The deck joins a robot's base to its tower. Datum: centre; x right, y forward; mm. 300 a year.

- Posts below, M6: (±116,140), (±140,-100).
- Column above, M6: (±54,136), (±54,165).
- Uprights above, M8: radius 85 at 210° and 330°; 4 mm pins 10.5 either side, radially.
- Cover ring, inside radius 211: six M4, radius 204, from 0°.
- Lift screw (0,72), 22 mm bearings above: three M4 on a 42 circle, one forward; M5 buffers (±37,72).
- Lift motor (0,172): 25 pilot, four M4 on 35; belt wants 4 mm adjustment.
- Flap shafts, 28 mm bearings below: radius 190 at 30°, 150°, 270°. From each (outward,across): M4 (13,±14), (-27,±14); 6 mm pins (6,±21); M8x1 sensors (0,±32).
- Switchgear below, M4: (-150,39), (-150,-63), (123,12), (177,12), (123,-34), (177,-34).
- Boards below, x ±90, y -105 to -205: no cables through above them. Four 30 mm bundles pass.
- Handle: 200 N forward, 763 above.

Nearly everything here is a flat face or a hole, so the deck is a plain disc: 5 mm aluminium, laser-cut, then drilled and tapped in a jig and anodised. Its radius of 209 mm fits inside the cover ring.

The handle's load makes 200 × 0.763 = 153 N m. Between column and uprights, 193 mm apart, that is about 790 N, or 395 N at each upright, 88 mm from the nearest post. If a strip 100 mm wide carries it, the bending stress is about 83 MPa, well under yield.

The motor's pilot and screw holes are slots 4 mm longer than round ones, so the motor slides to tension its belt. The front and rear screw slots run 1.4 mm into the pilot's, but 7 mm screw heads still bear on both sides of a 4.5 mm slot. The flap shafts pass 24 mm openings, smaller than their 28 mm bearings, so the plate shuts the bearings in.

Four 34 mm cable openings lie at (±87, 157) and (±44, −84). The rear pair ends at y −101, 4 mm short of the boards.

The model, in OpenSCAD:

```openscad
// Deck.

$fn = 96;

FLAP_ANGLES = [30, 150, 270];
AIR_ANGLES = [210, 330];
BUFFER_THREAD = 5;
POST_AT = [[116, 140], [140, -100]];
DECK_R = 209;
PLATE_5 = 5;
SKIRT_SCREW_R = 204;
DECK_WAYS = [[87, 157], [-87, 157], [44, -84], [-44, -84]];
DECK_WAY_D = 34;
RELAY_AT = [-150, -12];
RELAY_PITCH = 102;
CONTACTORS = [[150, 12], [150, -34]];
CONTACTOR_PITCH = 54;
COLUMN_PORTS = [[54, 136], [54, 165]];
UPRIGHT_R = 85;
UPRIGHT_PIN = [4, 12];
UPRIGHT_PIN_X = 10.5;
SCREW_Y = 72;
LIFT_STOP_X = 37;
MOTOR_Y = 172;
MOTOR_PILOT = 25;
MOTOR_PCD = 35;
MOTOR_SLIDE = 4;
HOUSING_PCD = 42;
// bore, outside, width, inner ring
BEARING_6001 = [12, 28, 8, 17.1];
BEARING_608 = [8, 22, 7, 12.5];
PIVOT_R = 190;
PIN_D = 6;
FLAG_STOP_Y = 21;
FLAP_SENSOR_Y = 32;
GEARBOX_PITCH = [40, 28];
GEARBOX_HOLES_X = -7;
CLEAR_4 = 4.5;
CLEAR_6 = 6.6;
CLEAR_8 = 9;

// The point, turned about the body's axis.
function turn(point, angle) = [
    point[0] * cos(angle) - point[1] * sin(angle),
    point[0] * sin(angle) + point[1] * cos(angle)
];

function circle_of(radius, angles, centre = [0, 0]) =
    [for (a = angles) centre + radius * [cos(a), sin(a)]];

function corners_of(size, centre = [0, 0]) =
    [for (i = [1, -1], j = [1, -1]) centre + [i * size[0] / 2, j * size[1] / 2]];

function both_sides(points) =
    [for (side = [1, -1], p = points) [side * p[0], p[1]]];

POSTS = both_sides(POST_AT);
RELAY_HOLES = concat(
    circle_of(RELAY_PITCH / 2, [90, 270], RELAY_AT),
    [for (centre = CONTACTORS) each circle_of(CONTACTOR_PITCH / 2, [0, 180], centre)]
);
SKIRT_HOLES = circle_of(SKIRT_SCREW_R, [0:60:300]);
PORTS = both_sides(COLUMN_PORTS);
UPRIGHTS = circle_of(UPRIGHT_R, AIR_ANGLES);
UPRIGHT_PINS = [for (a = AIR_ANGLES, x = [UPRIGHT_PIN_X, -UPRIGHT_PIN_X]) turn([UPRIGHT_R + x, 0], a)];
PIVOTS = circle_of(PIVOT_R, FLAP_ANGLES);
GEARBOX_HOLES = corners_of(GEARBOX_PITCH, [GEARBOX_HOLES_X, 0]);
DRIVE_HOLES = [for (a = FLAP_ANGLES, p = GEARBOX_HOLES) turn([PIVOT_R + p[0], p[1]], a)];
FLAG_STOPS = [for (a = FLAP_ANGLES, y = [FLAG_STOP_Y, -FLAG_STOP_Y]) turn([PIVOT_R + PIN_D, y], a)];
FLAP_SENSORS = [for (a = FLAP_ANGLES, y = [FLAP_SENSOR_Y, -FLAP_SENSOR_Y]) turn([PIVOT_R, y], a)];
HOUSING_HOLES = circle_of(HOUSING_PCD / 2, [60, 180, 300]);
SCREW_HOUSING_HOLES = [for (p = HOUSING_HOLES) [p[1], SCREW_Y - p[0]]];
MOTOR_HOLES = circle_of(MOTOR_PCD / 2, [0:90:270], [0, MOTOR_Y]);
LIFT_STOPS = both_sides([[LIFT_STOP_X, SCREW_Y]]);

module holes(points, d) {
    for (p = points)
        translate(p) circle(d = d);
}

// Slots along y.
module slots(points, d) {
    for (p = points)
        hull()
            for (y = [-MOTOR_SLIDE / 2, MOTOR_SLIDE / 2])
                translate(p + [0, y]) circle(d = d);
}

module deck() {
    linear_extrude(height = PLATE_5)
        difference() {
            circle(r = DECK_R, $fn = 360);
            // the motor slides to tension its belt
            slots([[0, MOTOR_Y]], MOTOR_PILOT + 0.3);
            slots(MOTOR_HOLES, CLEAR_4);
            holes(concat(POSTS, PORTS), CLEAR_6);
            holes(UPRIGHTS, CLEAR_8);
            holes(DRIVE_HOLES, CLEAR_4);
            holes(PIVOTS, BEARING_6001[1] - 4);
            holes([[0, SCREW_Y]], BEARING_608[1] - 3);
            holes(DECK_WAYS, DECK_WAY_D);
            holes(concat(SKIRT_HOLES, SCREW_HOUSING_HOLES, RELAY_HOLES), 4);
            holes(UPRIGHT_PINS, UPRIGHT_PIN[0]);
            holes(LIFT_STOPS, BUFFER_THREAD);
            holes(FLAP_SENSORS, 8);  // M8x1
            holes(FLAG_STOPS, PIN_D);
        }
}

deck();
```
